Back half of a round toy body, split through its vertical axis. It carries the works. Heights are from the floor, depths behind the axis, x sideways.

- Skin: 101 mm across at most, from 47.3 to 168 mm high.
- Gearbox, from the front: four ears at x ±17, heights 99 and 117, depth 22; two 3.3 mm holes at x 0, heights 82 and 114, through a wall at depth 21 to 23.
- Three AAA cells, upright, side by side, between 0.4 mm contact plates whose 3 mm tabs pass through the floor. Their door is 36.4 mm wide, from 60 to 124.6 mm high, with a 12 mm tongue at its top and a screw at height 65 into an M2 insert, 3 mm across and 4 mm long.
- Speaker: 27 mm across, height 142, depth 28. Its clamp is screwed on at x 19, the same height, depth 23.4.
- Arms: 10 mm journals at height 91, with 14 mm collars inside.
- Front half: screws at (x, height) (−42, 121.5), (11, 161), (±40, 63).
- In the seam, leaning 42 degrees left at the top: a switch 19 × 7 × 6 mm under a sliding key.

Arms and key may be pulled with 67 N. 100,000 a year.

Everything comes in from the front or the back, so one ABS moulding drawn along the depth can hold it all. Walls are 1.5 mm, but round the arms' holes the shell is 4 mm solid, and its outside may sink there.

The cell well is 33 by 50 mm with its floor at depth 34, and that floor doubles as the base for the drive. Two pegs reach forward from it into the gearbox's holes and place it; four posts behind the ears take the screws. Beside each plus contact, shoulders stand 0.5 mm proud, so a reversed cell doesn't connect. The floor shows which way each cell goes.

At the seam, half holes of 10.4 mm take the arms. Ribs hold the switch, and rails guide the key. Spacers reach 9 mm past the seam, so that the front half's bosses can be short; the screw heads sit in deep wells at the back. The speaker sits in a ring behind five slots.

The part in build123d (millimetres):

```python
"""Rear shell. White half with the cell well, speaker slots, and the posts and pegs for the gearbox"""

import math
from functools import cache
from build123d import *

WALL, RIB, DRAFT, RIB_DRAFT, LEAD_IN = 1.5, 0.9, 1, 0.6, 0.3
RUN = 0.2
PLAY = 0.15
PILOT = 1.9
CLEAR_HOLE = 2.5
BOSS = 4.8
HEAD_WELL = 5
WELL_TUBE = 7.6
FRONT, REAR, FAR = -1, 1, 60
BODY_R, BODY_WIDEST_Z, BODY_SIDE_R, HEAD_Z, BELLY_Z = 50.5, 94, 250, 119.5, 79.4
RIM_Z = 47.3
BODY_SCREWS = [(-42, 121.5), (11, 161), (-40, 63), (40, 63)]  # the upper two flank the key
BODY_SCREW_FLOOR, SPACER_D, SPACER_L = 1.6, 4.6, 9  # the rear shell's spacers reach over the seam, so that the front's bosses are short
SHOULDER_Z, SHOULDER_X, SHOULDER_PAD_D, SHOULDER_INNER_X = 91, 50.7, 20, 46.7
STUB_D = 10
KEY_LEAN = 42
KEY_U = -1
KEY_STEP = 3.5
KEY_NECK = 11.2
KEY_T = 4.2
RUNNER_W, RUNNER_T, RUNNER_L, RUNNER_WIDE, KEY_OVERRUN = 37, 3, 36, 6, 0.3  # both ends of the runner lie between rails in every setting
RAIL_END = RUNNER_L / 2 + KEY_STEP + 0.2
SWITCH_L = 19
SWITCH_WIDE = 7
SWITCH_HIGH = 6
SWITCH_PIN_L = 3
SWITCH_U, SWITCH_TOP = KEY_U + KEY_STEP, RUNNER_W - 0.2
EARS_Z = (99, 117)
EAR_X = 17
EAR_Y = 22
DOWELS_Z, DOWEL_D, DOWEL_TIP_Y = (82, 114), 3.3, 20.5  # two pegs of the rear shell place the gearbox
CELL_PITCH = 10.9
WELL_HALF = 16.6
WELL_Z = (70, 120)
WELL_FLOOR_Y = 34
CONTACT_T = 0.4
CONTACT_HIGH = 9
CONTACT_BAR = 2.3
CELL_WAYS = {-1: 1, 0: -1, 1: 1}  # which way along z each cell's plus points
PIP_GAP, PIP_GUARD_W, PIP_GUARD_PROUD, CELL_MARK, CELL_MARK_DEEP = 4.4, 2.2, 0.5, (7, 32), 0.3
TAB_W = 3
DOOR, DOOR_TONGUE, DOOR_SCREW_Z, DOOR_SEAT_Y = [(-18.2, 60, 4), (18.2, 60, 4), (18.2, 124.6, 3), (-18.2, 124.6, 3)], 12, 64.8, 41.2
INSERT_D = 3
INSERT_L = 4
SPEAKER_D, SPEAKER_Z, SPEAKER_Y, SPEAKER_RIM, SPEAKER_DEEP = 27, 142, 28, 2, 5
CLAMP_X = 19
CLAMP_Y = SPEAKER_Y - SPEAKER_DEEP + 0.4
WIRE_CLIPS = {FRONT: (31, -14.5, 68), REAR: (24.5, 27.5, 100)}
LOOM_X = 30
LOOM_Y = 5
LOOM_Z = 142


def step(point, distance, angle):
    return point[0] + distance * math.cos(math.radians(angle)), point[1] + distance * math.sin(math.radians(angle))


HEAD_SEAM = Pos(0, 0, HEAD_Z) * Rot(0, -KEY_LEAN, 0)


def spot(axis, u, v, h):
    """The point at h along an axis; u and v are the other two coordinates, in the order x, y, z."""
    return Vector(*{"x": (h, u, v), "y": (u, h, v), "z": (u, v, h)}[axis])


def outline(points, place):
    """A closed wire through (u, v) corners; a third number rounds that corner."""
    corners, runs = [place(p[0], p[1]) for p in points], []
    for k, here in enumerate(corners):
        radius = points[k][2] if len(points[k]) > 2 else 0
        back, on = (corners[k - 1] - here).normalized(), (corners[(k + 1) % len(corners)] - here).normalized()
        half = math.radians(back.get_angle(on)) / 2
        reach = radius / math.tan(half)
        runs.append([here + back * reach, here + (back + on).normalized() * radius * (1 / math.sin(half) - 1), here + on * reach] if radius else [here])
    edges = []
    for run, following in zip(runs, runs[1:] + runs[:1]):
        edges += [Edge.make_three_point_arc(*run)] if len(run) == 3 else []
        edges.append(Edge.make_line(run[-1], following[0]))
    return Wire(edges)


def grown(points, by):
    """The same corners, moved outward."""
    way = math.copysign(1, sum(a[0] * b[1] - a[1] * b[0] for a, b in zip(points, points[1:] + points[:1])))
    out = []
    for a, p, b in zip(points[-1:] + points[:-1], points, points[1:] + points[:1]):
        come, go = Vector(p[0] - a[0], p[1] - a[1]).normalized(), Vector(b[0] - p[0], b[1] - p[1]).normalized()
        shift = Vector(come.Y + go.Y, -come.X - go.X) * (way * by / (1 + come.dot(go)))
        out.append((p[0] + shift.X, p[1] + shift.Y, *(max(r + by * way * math.copysign(1, come.cross(go).Z), 0.1) for r in p[2:])))
    return out


def rect(u0, u1, v0, v1, radius=0):
    return [(u, v, radius) if radius else (u, v) for u, v in ((u0, v0), (u1, v0), (u1, v1), (u0, v1))]


def bar(u, v, length, width, angle):
    """The corners of a slanted rectangle about its middle."""
    return [step(step((u, v), a * length / 2, angle), b * width / 2, angle + 90) for a, b in ((-1, -1), (1, -1), (1, 1), (-1, 1))]


def prism(axis, points, start, end, draft=0, wire=outline):
    """An extrusion along an axis, true to size at its start and narrowing by the draft."""
    base = wire(points, lambda u, v: spot(axis, u, v, start))
    if not draft:
        return Solid.extrude(Face(base), spot(axis, 0, 0, end - start))
    tip = wire(grown(points, -abs(end - start) * math.tan(math.radians(draft))), lambda u, v: spot(axis, u, v, end))
    return Solid.make_loft([base, tip], ruled=True)


def peg(axis, at, d, start, end, draft=0):
    """A round pin or hole along an axis, d across at its start and narrowing by the draft."""
    plane = Plane(spot(axis, *at, start), x_dir=spot(axis, 0, 1, 0), z_dir=spot(axis, 0, 0, end - start))
    long = abs(end - start)
    return Solid.make_cone(d / 2, d / 2 - long * math.tan(math.radians(draft)), long, plane) if draft else Solid.make_cylinder(d / 2, long, plane)


def pilot_hole(axis, at, start, end):
    """For a thread-forming screw."""
    return peg(axis, at, PILOT, start, end, 0.8)


def pointed(axis, at, d, start, end, draft=0):
    """A peg with a lead-in on its end."""
    back = math.copysign(LEAD_IN, end - start)
    r = d / 2 - abs(end - back - start) * math.tan(math.radians(draft))
    return turned(axis, at, solid_profile([(d / 2, start), (r, end - back), (r - LEAD_IN, end)]))


def turned(axis, at, profile, side=0):
    """A closed (radius, length) profile revolved about an axis; with a side, only the front or rear half."""
    face = Face(outline(profile, lambda r, h: spot(axis, at[0], at[1] + r, h) if axis == "x" else spot(axis, at[0] + r, at[1], h)))
    way = -side if axis == "x" else side
    return Solid.revolve(face, 180 if side else 360, Axis(spot(axis, *at, 0), spot(axis, 0, 0, way or 1)))


def solid_profile(points, inset=0):
    """An outer (radius, length) line closed on its axis; with an inset, the room inside that wall."""
    whole = points + [(-p[0], *p[1:]) for p in reversed(points)]
    line = grown(whole, -inset)[:len(points)] if inset else points
    return [(0, line[0][1]), *line, (0, line[-1][1])]


def common(a, *others):
    for other in others:
        a = Part() + (a & other)
    return a


def body_line(level, place):
    """The body's side line at a level, from the bottom to the top."""
    centre, line = BODY_R - BODY_SIDE_R, []
    low, high = (math.degrees(math.atan2(z - BODY_WIDEST_Z, -centre)) for z in (BELLY_Z, HEAD_Z))
    belly, head = (BODY_SIDE_R - math.hypot(centre, z - BODY_WIDEST_Z) for z in (BELLY_Z, HEAD_Z))
    for at, radius, a, b in (((0, BELLY_Z), belly, -90, low), ((centre, BODY_WIDEST_Z), BODY_SIDE_R, low, high), ((0, HEAD_Z), head, high, 90)):
        line.append(Edge.make_three_point_arc(*(place(*step(at, radius - level, t)) for t in (a, (a + b) / 2, b))))
    return line


@cache
def skin(level, side=0):
    """All of the body that lies deeper than a level: whole, or its front or rear half."""
    line = body_line(level, lambda r, z: Vector(r, 0, z))
    face = Face(Wire([*line, Edge.make_line(line[-1] @ 1, line[0] @ 0)]))
    return Solid.revolve(face, 180 if side else 360, Axis((0, 0, 0), (0, 0, side or 1)))


def above(z):
    return prism("z", rect(-FAR, FAR, -FAR, FAR), z, 200)


def shoulder_pads(side):
    profile = [(SHOULDER_PAD_D / 2, SHOULDER_INNER_X + 0.5), (SHOULDER_PAD_D / 2, SHOULDER_X - 0.25), (STUB_D / 2, SHOULDER_X)]
    return [turned("x", (0, SHOULDER_Z), solid_profile([(r, hand * x) for r, x in profile]), side) for hand in (1, -1)]


def wire_fork(x, y, z, wide, side):
    return prism("y", bar(x, z, wide + 4, RIB, 0), y, side * FAR, -RIB_DRAFT) - prism("y", bar(x, z, wide, 5, 0), y, y + side * 4, DRAFT)


def shell_fittings(side):
    """What both shells carry inside: shoulder walls, ribs for the switch, rails for the key, and forked ribs for wires"""
    half, end_rib, ribs = SHOULDER_PAD_D / 2 + 1, SWITCH_L / 2 + 0.65, []
    for hand in (1, -1):
        ribs.append(prism("y", rect(hand * SHOULDER_INNER_X, hand * FAR, SHOULDER_Z - half, SHOULDER_Z + half), 0, side * FAR, -DRAFT))
        for u, low in ((hand * end_rib, SWITCH_HIGH), (hand * 4, SWITCH_HIGH + 2)):
            ribs.append(HEAD_SEAM * prism("y", rect(SWITCH_U + u - 0.55, SWITCH_U + u + 0.55, SWITCH_TOP - low, FAR), 0, side * FAR, -RIB_DRAFT))
        for w, end in ((RUNNER_W - 1, RAIL_END), (RUNNER_W + RUNNER_T - 0.05, FAR)):
            ribs.append(HEAD_SEAM * prism("y", rect(SWITCH_U + hand * end_rib, hand * end, w, w + 1.1), 0, side * FAR, -RIB_DRAFT))
    return ribs + [wire_fork(*WIRE_CLIPS[side], 1, side), wire_fork(LOOM_X, side * LOOM_Y, LOOM_Z, 3, side)]


def switch_notches():
    """Room in those ribs for the switch, its pins and the key's runner."""
    inner = SWITCH_U - SWITCH_L / 2 + 2, SWITCH_U + SWITCH_L / 2 - 2
    body = prism("x", rect(-SWITCH_WIDE / 2, SWITCH_WIDE / 2, SWITCH_TOP - SWITCH_HIGH, RUNNER_W), *inner)
    pins = prism("x", rect(-2.3, 2.3, SWITCH_TOP - SWITCH_HIGH - SWITCH_PIN_L, SWITCH_TOP), *inner)
    runner = prism("x", rect(-RUNNER_WIDE / 2 - PLAY, RUNNER_WIDE / 2 + PLAY, RUNNER_W - 0.1, RUNNER_W + RUNNER_T + PLAY), -RAIL_END - KEY_OVERRUN, RAIL_END + KEY_OVERRUN)
    return [HEAD_SEAM * shape for shape in (body, pins, runner)]


def key_slot(more=0):
    half, thick = KEY_NECK / 2 + KEY_STEP + KEY_OVERRUN + more, KEY_T / 2 + PLAY + more
    return HEAD_SEAM * prism("z", rect(SWITCH_U - half, SWITCH_U + half, -thick, thick), RUNNER_W + 1, FAR)


def shoulder_bores():
    return [peg("x", (0, SHOULDER_Z), STUB_D + 2 * RUN, hand * (SHOULDER_INNER_X - 1), hand * FAR) for hand in (1, -1)]


def spacers(more=0):
    return [peg("y", at, SPACER_D + more, 0, -SPACER_L, 0.8) for at in BODY_SCREWS]


def cell_well(more=0):
    return prism("y", grown(rect(-WELL_HALF, WELL_HALF, *WELL_Z, 0.4), more), WELL_FLOOR_Y - more, FAR, -0.6 if not more else -0.7)


def contact_tabs():
    """(x, z of the end wall, way into the well) for each contact's tab."""
    return [(k * CELL_PITCH, z, way) for z, way in zip(WELL_Z, (1, -1)) for k in (-1, 0, 1)]


def pip_guards():
    """Shoulders beside each plus contact: only a cell's pip reaches between them."""
    guards = []
    for k, way in CELL_WAYS.items():
        x, z = k * CELL_PITCH, WELL_Z[way > 0]
        for hand in (1, -1):
            section = rect(x + hand * PIP_GAP / 2, x + hand * (PIP_GAP / 2 + PIP_GUARD_W), z + way, z - way * (CONTACT_T + PIP_GUARD_PROUD))
            guards.append(prism("y", section, WELL_FLOOR_Y, WELL_FLOOR_Y + CONTACT_HIGH - CONTACT_BAR - 0.4, RIB_DRAFT))
    return guards


def cell_mark(k, way):
    """A cell's outline, sunk in the floor, with its plus and minus left standing."""
    (wide, long), x, z = CELL_MARK, k * CELL_PITCH, sum(WELL_Z) / 2
    sunk = lambda points: prism("y", points, WELL_FLOOR_Y - CELL_MARK_DEEP, WELL_FLOOR_Y + 1)
    signs = [bar(x, z + end * (long / 2 - 4), 4, 1, angle) for end, angle in ((way, 0), (way, 90), (-way, 0))]
    return sunk(bar(x, z, wide, long, 0)) + sunk(bar(x, z + way * long / 2, 3, 3, 0)) - [sunk(points) for points in signs]


def insert_hole(more=0):
    return peg("y", (0, DOOR_SCREW_Z), INSERT_D + 2 * more, DOOR_SEAT_Y - INSERT_L - 1 - more, DOOR_SEAT_Y + 1)


def rear_room(ease=0):
    ledge = prism("y", grown(DOOR, WALL - ease), 20, FAR, -DRAFT) - prism("y", rect(-DOOR_TONGUE / 2 - RUN, DOOR_TONGUE / 2 + RUN, WELL_Z[1] + 1, 140), 20, FAR)
    with BuildPart() as room:
        add(skin(WALL - ease, REAR))
        add(ledge - skin(2 * WALL + 0.1 - ease, REAR), mode=Mode.SUBTRACT)
        add(cell_well(WALL - ease), mode=Mode.SUBTRACT)
        add(peg("y", (0, DOOR_SCREW_Z), WELL_TUBE + 2 - 2 * ease, DOOR_SEAT_Y - WALL + ease, FAR, -DRAFT), mode=Mode.SUBTRACT)
        add([peg("y", at, WELL_TUBE - 2 * ease, ease, FAR, -0.8) for at in BODY_SCREWS], mode=Mode.SUBTRACT)
    return room.part


posts = [(hand * EAR_X, z) for hand in (1, -1) for z in EARS_Z]
speaker, clamp, door_screw = (0, SPEAKER_Z), (CLAMP_X, SPEAKER_Z), (0, DOOR_SCREW_Z)
seat = peg("y", speaker, SPEAKER_D + 2.8, SPEAKER_Y - SPEAKER_RIM, FAR, -DRAFT) - peg("y", speaker, SPEAKER_D + 0.3, 0, SPEAKER_Y) - peg("y", speaker, SPEAKER_D - 2, SPEAKER_Y - 1, FAR, DRAFT)
insert_boss = peg("y", door_screw, 2 * INSERT_D + 0.2, DOOR_SEAT_Y - INSERT_L - 2.4, DOOR_SEAT_Y, -DRAFT)
with BuildPart() as room:
    add(rear_room())
    add(shell_fittings(REAR), mode=Mode.SUBTRACT)
    add([peg("y", at, BOSS, EAR_Y, FAR, -DRAFT) for at in posts] + [peg("y", clamp, BOSS, CLAMP_Y, FAR, -DRAFT)], mode=Mode.SUBTRACT)
    add([seat, insert_boss, *(pointed("y", (0, z), DOWEL_D + 0.15, WELL_FLOOR_Y - 1, DOWEL_TIP_Y, 0.8) for z in DOWELS_Z)], mode=Mode.SUBTRACT)
    add(switch_notches())
with BuildPart() as shell:
    add([skin(0, REAR), *shoulder_pads(REAR)])
    add(room.part, mode=Mode.SUBTRACT)
    add(spacers())
    add(above(RIM_Z), mode=Mode.INTERSECT)
    add(prism("y", grown(DOOR, RUN), 20, FAR) - skin(WALL + 0.1, REAR), mode=Mode.SUBTRACT)
    add([cell_well() - pip_guards(), peg("y", door_screw, WELL_TUBE - 0.4, DOOR_SEAT_Y, FAR, -DRAFT), insert_hole()], mode=Mode.SUBTRACT)
    add([cell_mark(k, way) for k, way in CELL_WAYS.items()], mode=Mode.SUBTRACT)
    add([key_slot(), *shoulder_bores()], mode=Mode.SUBTRACT)
    add([peg("y", at, HEAD_WELL, BODY_SCREW_FLOOR, FAR, -0.8) for at in BODY_SCREWS] + [peg("y", at, CLEAR_HOLE, -SPACER_L, 3) for at in BODY_SCREWS], mode=Mode.SUBTRACT)
    add([pilot_hole("y", at, EAR_Y, WELL_FLOOR_Y - WALL) for at in posts] + [common(pilot_hole("y", clamp, CLAMP_Y, 45), skin(WALL - 0.2, REAR))], mode=Mode.SUBTRACT)
    add([prism("y", rect(x - TAB_W / 2 - 0.1, x + TAB_W / 2 + 0.1, z, z + way * (CONTACT_T + 0.2)), 30, WELL_FLOOR_Y + 1) for x, z, way in contact_tabs()], mode=Mode.SUBTRACT)
    for k in range(-2, 3):
        half = math.sqrt(10.5 ** 2 - (3.6 * k) ** 2)
        add(prism("y", rect(-half, half, SPEAKER_Z + 3.6 * k - 0.75, SPEAKER_Z + 3.6 * k + 0.75, 0.7), SPEAKER_Y + 1, FAR), mode=Mode.SUBTRACT)

result = shell.part
```
